People carry a drone by its tail, a bare aluminium plate 1.5 mm thick and, over its last 98 mm, 42 mm wide with 11 mm corner radii, and need an edge that is kind to a wet hand lifting 90 N about 60 mm from the end. Further ahead the plate's edges curve inward, to a width of 37 mm at 125 mm from the end. A strip 32 mm wide lies against the plate's underside and stops 45 mm short of the tail's end. Rotor blades sweep a radius of 342 mm about axes 380 mm to either side and 145 mm ahead of that end, and need at least 10 mm clearance; 30 grips are made yearly.

A hand needs a thick, round edge where the plate is thin and sharp. I print a U-shaped rim in PA12, which needs no mould for 30 a year and feels warmer than metal.

The rim is 7.5 mm thick with rounded edges and covers the last 125 mm of the tail, enough for a hand. It stands 4.5 mm outside the plate's 42 mm width and runs straight on where the plate narrows, which leaves 13 mm to the blades.

Its lips reach 4 mm inward. That leaves 34 mm between them, so the rim slides on from behind past the 32 mm strip. The slot is 2 mm high, leaving 0.25 mm for adhesive on each face. Along the rim's foremost 26 mm the plate draws in from the slot's sides by up to 2.4 mm; the lips still overlap it by at least 1.5 mm, and adhesive fills the gap. In lifting, the lower lip presses up against the plate over about 1,000 mm², under 0.1 MPa, so the bond hardly works.

CAD program (build123d, mm):

```python
"""Tail grip. The origin lies in the plate's middle plane, 525 mm ahead of the tail's end; the tail points to -y."""

from build123d import *

SHEET = 1.5
TAIL_END = 525
TAIL_HALF = 21
TAIL_R = 11
GRIP_START, GRIP_OUT, GRIP_IN, GRIP_LIP = 400, 4.5, 4, 3
PRINT_PLAY = 0.5
CUT = Mode.SUBTRACT

def tail(grow):
    with BuildSketch() as plan:
        with Locations((0, -TAIL_END - grow)):
            RectangleRounded(2 * (TAIL_HALF + grow), 2 * (TAIL_END - GRIP_START), TAIL_R + grow, align=(Align.CENTER, Align.MIN))
    return plan.sketch

with BuildPart() as grip:
    extrude(tail(GRIP_OUT), amount=SHEET / 2 + GRIP_LIP, both=True)
    extrude(tail(-GRIP_IN), amount=SHEET + GRIP_LIP, both=True, mode=CUT)
    fillet(grip.edges().filter_by(Plane.XY), GRIP_LIP - 0.3)
    extrude(tail(0), amount=(SHEET + PRINT_PLAY) / 2, both=True, mode=CUT)
    split(bisect_by=Plane.XZ.offset(GRIP_START))

result = grip.part
```
